The rear edge of the mower's top cover needs two supports on the front wall of the electrical box. Both wall and cover are 1.5 mm sheet.

Take the wall's outer face and the cover's underside as datum. The cover's M6 bolt comes down 29 mm ahead of the wall, at 232 mm from the machine's centre. The wall ends 4 mm below the cover. Beside the support, a lid hinge reaches out to 206 mm, the cover's own turned-down rear edge reaches out to 212 mm, and a cable grommet begins at 249 mm.

The cover comes off for service, and then nobody can hold a nut underneath. People lean on it with about 200 N, and a hand right over one of its four supports loads that one almost alone. It is outdoors; we need 1,200 a year.

An angle answers this: one leg on the wall, the other under the cover. It is laser-cut from 3.04 mm DC01 and folded once. It is painted with the box, against rust.

The width is 28 mm, inside the 37 mm between the cover's turned-down edge and the grommet. The upper leg reaches 40 mm forward, so 11 mm of sheet remains beyond the bolt's centre. The other goes 30 mm down, and below the bend 24 mm of it lie flat on the wall, which gives room for spot welds. These suit 3 mm sheet on 1.5 mm and leave the inside of the box clear.

One bracket may take all 200 N, about 28 mm from the middle of its wall leg. In 1.9 mm sheet that would be 5.6 N m on 16.8 mm³, or 333 MPa. DC01 yields at 140 MPa or more, so such a bracket could bend under a hand. In 3.04 mm sheet, 5.5 N m on 43 mm³ are 127 MPa, which it bears with a tenth to spare. Whether the 1.5 mm wall bears that moment too is still to be tried, with 200 N right over one bracket.

The 8.7 mm hole is for an M6 clinch nut, pressed in from below. It stays in place, so the cover's bolt needs only one spanner.

CAD program (FreeCAD, mm):

```python
"""Cover bracket. Spot-welded to the box's front wall, at y = 0"""

import math
import FreeCAD as App
import Part
from FreeCAD import Vector

PLATE, PLATE_R = 3.04, 3.2  # one bracket alone bears a leaning hand
CLINCH_HOLE = {5: 6.4, 6: 8.7}
BOX_FRONT = 310
BRACKET_Y = 281
BRACKET_W = 28


def folded(height, depth, t, r, x):
    """The section of a folded sheet, at x: down the wall and out along the top, with r inside the bend."""
    c = r + t  # the bend's centre lies this far in from both outer faces

    def at(y, z):
        return Vector(x, -y, -z)

    def bend(radius):
        m = c - radius * math.sqrt(0.5)
        return at(m, m)

    return Part.Face(Part.Wire([
        Part.LineSegment(at(0, height), at(0, c)).toShape(),
        Part.Arc(at(0, c), bend(r + t), at(c, 0)).toShape(),
        Part.LineSegment(at(c, 0), at(depth, 0)).toShape(),
        Part.LineSegment(at(depth, 0), at(depth, t)).toShape(),
        Part.LineSegment(at(depth, t), at(c, t)).toShape(),
        Part.Arc(at(c, t), bend(r), at(t, c)).toShape(),
        Part.LineSegment(at(t, c), at(t, height)).toShape(),
        Part.LineSegment(at(t, height), at(0, height)).toShape(),
    ]))


bracket = folded(30, BOX_FRONT - BRACKET_Y + 11, PLATE, PLATE_R, -BRACKET_W / 2).extrude(Vector(BRACKET_W, 0, 0))
hole = Part.makeCylinder(CLINCH_HOLE[6] / 2, PLATE + 2, Vector(0, BRACKET_Y - BOX_FRONT, 1), Vector(0, 0, -1))
bracket = bracket.cut(hole)

result = bracket
Part.show(result)
```
